Each landing leg of a spraying drone has to be fixed through the plastic tank to the frame above it. This part is the link, and it also holds up the tank there.

Heights are from the tank's supporting rim, upward:
- Leg: upright tube below the rim, 16 mm outside, 13 mm bore.
- Tank: an oval passage, 19 x 15.5 mm at the rim; the rim must rest on this part.
- Frame: lower plate's underside at 24 mm, with a 12.2 mm hole. It must not press on the tank.
- Above it, a spacer with a 12.2 mm bore that ends at 82.5 mm.
- An M6 bolt comes down from above to 69.6 mm and pulls with about 6 kN.
- Landing on one corner bends the leg's top with 38 N m.
- Heat must not soften the leg here.

Spray and fertiliser salts reach it. 400 a year.

Bending decides this part. It is turned from 7075 bar and bonded into the leg, so no weld softens the tube where the moment is greatest.

The shank is 12.8 mm in diameter and 40 mm long, with 0.1 mm a side for adhesive. A flange, 22 mm across and 3 mm thick, covers the leg's end and reaches past the oval on all sides, so the tank's rim lies on it.

Through the tank the body is 14 mm thick and ends in a shoulder at 24 mm. The frame sits on that shoulder, and the tank stays free of the bolt's pull.

Above it a 12 mm stud runs up 58 mm, to 82 mm. It spreads the moment over the frame's whole depth. At the shoulder 38 N m gives 224 MPa, and the bolt's pull adds 53. 6061 would pass its yield of about 240; 7075 has twice that.

An M6 thread 15 mm deep takes the bolt over about 12 mm. The plug is anodised.

The model, in build123d:

```python
"""Leg plug. Bonded into the leg, so no weld softens it. The tank's rim lies on its flange, the frame on its shoulder, and its stud leads the leg's moment into both plates."""

import math
from build123d import *

PITCH = {3: 0.5, 4: 0.7, 5: 0.8, 6: 1.0}
LEAD_IN = 0.5
FRAME_Z = 464
STUD_D = 12
RIM_Z = 440
SLEEVE_D = 14
LEG_D = 16
LEG_WALL = 1.5
PLUG_FLANGE_D = 22
PLUG_FLANGE_T = 3
PLUG_IN = 40
PLUG_PLAY = 0.2
PLUG_THREAD = 15
STUD_L = 58


def tan(a):
    return math.tan(math.radians(a))


def drill_depth(size, thread):
    return thread + 3 * PITCH[size]


def tapped(size, thread, at, along):
    """Cuts a blind tapped hole: the thread at its major diameter, the tap drill beyond it, and the drill's point."""
    core, deep = (size - PITCH[size]) / 2, drill_depth(size, thread)
    section = Face(Wire.make_polygon([(0, 0, -1), (size / 2, 0, -1), (size / 2, 0, thread), (core, 0, thread), (core, 0, deep), (0, 0, deep + core * tan(31))]))
    add(Plane(at, z_dir=along) * Solid.revolve(section, 360, Axis.Z), mode=Mode.SUBTRACT)


def turned_piece(*profile):
    """A solid of revolution about z, from (radius, z) corners."""
    with BuildPart() as piece:
        with BuildSketch(Plane.XZ):
            Polygon(*profile, align=None)
        revolve(axis=Axis.Z)
    return piece.part


Z = Vector(0, 0, 1)
PLUG_SHANK, PLUG_TOP = (LEG_D - 2 * LEG_WALL - PLUG_PLAY) / 2, FRAME_Z - RIM_Z + STUD_L
PLUG_STUD = [(STUD_D / 2 - 2 * LEAD_IN, PLUG_TOP), (STUD_D / 2, PLUG_TOP - 4 * LEAD_IN), (STUD_D / 2, FRAME_Z - RIM_Z), (SLEEVE_D / 2, FRAME_Z - RIM_Z), (SLEEVE_D / 2, 0)]
PLUG_FOOT = [(PLUG_SHANK - LEAD_IN, -PLUG_FLANGE_T - PLUG_IN), (PLUG_SHANK, LEAD_IN - PLUG_FLANGE_T - PLUG_IN), (PLUG_SHANK, -PLUG_FLANGE_T)]

blank = turned_piece((0, PLUG_TOP), *PLUG_STUD, (PLUG_FLANGE_D / 2, 0), (PLUG_FLANGE_D / 2, -PLUG_FLANGE_T), *PLUG_FOOT[::-1], (0, PLUG_FOOT[0][1]))
with BuildPart() as plug:
    add(blank)
    tapped(6, PLUG_THREAD, (0, 0, PLUG_TOP), -Z)

result = plug.part
```
